The brush head of a panel-cleaning robot hangs on a 20 × 40 slotted aluminium beam, 40 high, between two steel cheeks. Join beam and right cheek.

Datum: where the beam's rear face meets the cheek's inner face, at the beam's mid-height. In mm:
- Beam: slots for M5 T-nuts 10 above and 10 below.
- Cheek: M6 screws come through from outside, 22 and 42 behind, 8 above. The head tips about the front one when set.
- A height screw presses down with about 250 N, 13 inboard and 44 behind, on a face 20 above.
- Keep clear: a lug from 27 inboard, up to 29 behind at its far end, at heights −10 to −2; a Ø22 spring on it, centred 41 inboard and 42 behind. The next wall is 67 behind.

A knock on one brush end can load the joint with 640 N fore and aft. Outdoors, wet; 300 yearly.

Three faces must stand true to each other: beam, cheek and the pad for the height screw. I mill all three from one block of 6061, so no weld pulls the angle.

The leg along the cheek is 10 mm thick, 54 long and 40 high, and is tapped M6 right through, so no nut is needed inside. The foot on the beam is 7 mm thick and 48 wide, with two 5.5 mm holes 34 mm inboard where a key can reach.

A 4 mm gusset joins leg and foot, only along the top. There it forms the face for the height screw, just beside the leg that supports it, and leaves the space below open for the lug. Its slanting edge passes the spring with over 5 mm to spare. The inner corner has a 7 mm radius for the cutter.

A 640 N pull at the foot's screws acts 24 mm from the leg. On the 40 × 7 mm foot alone that is 47 MPa, before the gusset helps.

CAD program (OpenSCAD, mm):

```openscad
// Right bracket. Origin where the beam's rear face meets the yoke's cheek, at the brush's height.

$fn = 96;

SIDES = [-1, 1];  // left, right
CLEAR_M5 = 5.5;
CLAMP_YS = [338, 358];  // the head tips about the front screws; the rear ones lie in slots under their washers
CLAMP_Z = 73;
BRACKET_L = 54;
BRACKET_W = 48;
BRACKET_LEG = 10;
BRACKET_FOOT = 7;
BRACKET_WEB = 4;
BRACKET_R = 7;
BRACKET_SCREW = 34;
BRUSH_D = 130;
BRUSH_Z = BRUSH_D / 2;
BEAM_Y = 390;
BEAM_CELL = 20;
eps = 0.01;

BRACKET_OUTLINE = [
    [0, 0],
    [-BRACKET_W, 0],
    [-BRACKET_W, -BRACKET_FOOT],
    [-BRACKET_LEG, -BRACKET_L],
    [0, -BRACKET_L]
];

module pocket() {
    translate([0, 0, -BEAM_CELL - BRACKET_WEB])
        linear_extrude(2 * BEAM_CELL)
            offset(r = BRACKET_R) offset(delta = -BRACKET_R)
                polygon([
                    [-BRACKET_LEG, -BRACKET_FOOT],
                    [-2 * BRACKET_W, -BRACKET_FOOT],
                    [-BRACKET_LEG, -2 * BRACKET_L]
                ]);
}

module bracket() {
    difference() {
        linear_extrude(2 * BEAM_CELL, center = true)
            polygon(BRACKET_OUTLINE);
        pocket();
        for (y = CLAMP_YS)  // M6
            translate([eps, y - (BEAM_Y - BEAM_CELL / 2), CLAMP_Z - BRUSH_Z])
                rotate([0, -90, 0])
                    cylinder(d = 6, h = BRACKET_LEG + 1 + eps);
        for (e = SIDES)
            translate([-BRACKET_SCREW, eps, e * BEAM_CELL / 2])
                rotate([90, 0, 0])
                    cylinder(d = CLEAR_M5, h = BRACKET_FOOT + 1 + eps);
    }
}

bracket();
```
